Behind a drone's main battery something must fix how far back it slides, since that sets the aircraft's balance. The same piece props up the avionics tray.

Coordinates: x aft, y from the centreline, z up from the ground.
- The battery is 94 mm wide and 104 high, weighs 2.8 kg and stands on a floor whose top is at z 194. With its pull ribbon, which is 0.5 mm thick and goes round it from z 256 to 276, its rear face reaches x -19.5.
- The tray's underside is at z 303. Floor and tray are both 3 mm thick, with slots for 12 mm tabs at y ±22, from x -19.5 to -16.5.
- Battery guides stand outside |y| 49.
- A parcel bay begins at x 3.
- The battery may push aft with 1.8 times its weight, about 50 N.
- One per aircraft, 120 aircraft a year.

A flat upright plate does both jobs, and 3 mm birch plywood, cut by laser, fits the given slots. Two tabs below and two above lock it between floor and tray, where it is bonded. No bracket is needed.

It is 84 mm wide, which spans most of the battery's width and clears the guides by 7 mm a side. A window 54 mm wide and 73 high takes out the middle to save weight.

What remains beside the window is two posts of 15 x 3 mm. The ribbon meets them first, 72 mm above the floor. Taken as simple beams 109 mm long with all 50 N there, they carry 50 x 72 x 37 / 109 = 1,220 N mm over 45 mm³, or 27 MPa. Birch plywood bears that only along its face grain, where it has about 60 MPa; across it, a sheet of three plies has about 10. So the stop must be cut with the face grain upright. The window's 14 mm corner radii keep the frame stiff where posts and cross bars meet.

The model, in OpenSCAD:

```openscad
// Battery stop.

$fn = 96;

SIDES = [-1, 1];  // left, right
PLY = 3;  // thickness of stop, floor and tray
TAB = 12;
FLOOR_Z = 191;
TRAY_Z = 303;
FLOOR_TOP = FLOOR_Z + PLY;
TRAY_TOP = TRAY_Z + PLY;
STOP_TAB_Y = 22;
CRUISE_PACK = [140, 94, 104];
CRUISE_PACK_X = -90;
RIBBON_T = 0.5;
STOP_X = CRUISE_PACK_X + CRUISE_PACK[0] / 2 + RIBBON_T;
STOP_HALF = 42;


module rect(u0, u1, v0, v1) {
    translate([u0, v0]) square([u1 - u0, v1 - v0]);
}

// A rounded rectangle.
module window(u0, u1, v0, v1, radius) {
    offset(r = radius)
        rect(u0 + radius, u1 - radius, v0 + radius, v1 - radius);
}

// The stop's outline, y across and z up.
module stop_profile() {
    difference() {
        union() {
            rect(-STOP_HALF, STOP_HALF, FLOOR_TOP, TRAY_Z);
            for (side = SIDES)
                rect(side * STOP_TAB_Y - TAB / 2, side * STOP_TAB_Y + TAB / 2, FLOOR_Z, TRAY_TOP);
        }
        window(-27, 27, FLOOR_TOP + 18, TRAY_Z - 18, 14);
    }
}

translate([STOP_X, 0, 0])
    rotate([90, 0, 90])
        linear_extrude(height = PLY)
            stop_profile();
```
